Background: a V roller under a greenhouse rail is pressed upward by two springs. Its axle stands still while the roller turns, and moves up and down with it.

Requirements, measured from the middle of the roller:
- The roller is 32 mm wide and has a ball bearing of 10 mm bore, 5 wide, flush in each end. The bearings push on by hand and must not wander along the axle.
- Two upright guide screws with 5 mm shoulders stand at 25 either side. The axle slides along them and must not turn.
- A 9 mm spring round each screw pushes up from below, with 47 N at most.
- The holder's arms begin 18.5 from the middle and end at 32. Between the springs and the screw heads the axle may be 6 mm thick.
- Wet air. Five pieces a year.

A plain round bar gives the springs no flat seat, and 10 mm is too thick between them and the screw heads, so the axle is round in the middle and flat at both ends. It is turned from 303 stainless, 64 mm long and 9.96 mm across, which lets the bearings slide on by hand.

Grooves 1.1 mm wide and 9.6 mm across start right at the roller's ends, for circlips that hold the bearings.

From 18 mm outward both sides are milled to leave 6 mm. The flats give the springs a seat, and the round part stays clear between the holder's arms. Holes of 5.2 mm at 25 mm slide on the 5 mm shoulders and keep the axle from turning.

The weakest place is where the flats begin: 47 N × 7 mm = 330 N mm on roughly 9 × 6 mm, or 6 MPa.

CAD program (build123d, mm):

```python
"""Roller axle. Its flat ends ride on the springs, and slide on two shoulder screws.

Drawn lengthwise along z from the middle of the roller; on the robot, x points up.
"""

from build123d import *

UP = (0, 0, 1)
RIGHT = (1, 0, 0)
SIDES = (-1, 1)
BEARING_6800 = (10, 12.9, 13.4, 19, 5)
CIRCLIP_GROOVE = (9.6, 1.1)
EDGE = 0.5  # lead-in chamfers
SLIP = 0.04  # off a shaft that is pushed home by hand
ROLLER_W = 32
ROLLER_AXLE_T = 6
ROLLER_AXLE_ROUND = 36
GUIDE_X = 25
GUIDE_HOLE = 5.2
FORK_W = 64


def on(point, way=UP):
    """The place at point whose z points along way."""
    return Location(Plane(origin=point, z_dir=way))


def grid(pitch, at=(0, 0)):
    """The four corners of a hole pattern."""
    return [(at[0] + i * pitch[0] / 2, at[1] + j * pitch[1] / 2) for i in SIDES for j in SIDES]


def turned(points):
    """The half section of a round piece, in the XZ plane, from (diameter, z) or (diameter, z, chamfer)."""
    with BuildSketch() as section:
        Polygon(*[(p[0] / 2, p[1]) for p in points], align=None)
        for d, z, size in (p for p in points if len(p) == 3):
            chamfer(section.vertices().sort_by_distance((d / 2, z, 0))[0], size)
    return Plane.XZ * section.sketch


d, end = BEARING_6800[0] - SLIP, FORK_W / 2
with BuildPart() as axle:
    revolve(turned([(0, -end), (d, -end, EDGE), (d, end, EDGE), (0, end)]))
    with BuildSketch(Plane.XZ):
        with Locations(*[((CIRCLIP_GROOVE[0] + 1) / 2, side * (ROLLER_W + CIRCLIP_GROOVE[1]) / 2) for side in SIDES]):
            Rectangle(1, CIRCLIP_GROOVE[1])
    revolve(mode=Mode.SUBTRACT)
    with Locations(*[(x, 0, z) for x, z in grid((ROLLER_AXLE_T + d, ROLLER_AXLE_ROUND + end))]):
        Box(d, d, end, mode=Mode.SUBTRACT)
    with Locations(*[on((0, 0, side * GUIDE_X), RIGHT) for side in SIDES]):
        Hole(GUIDE_HOLE / 2)

result = axle.part
```
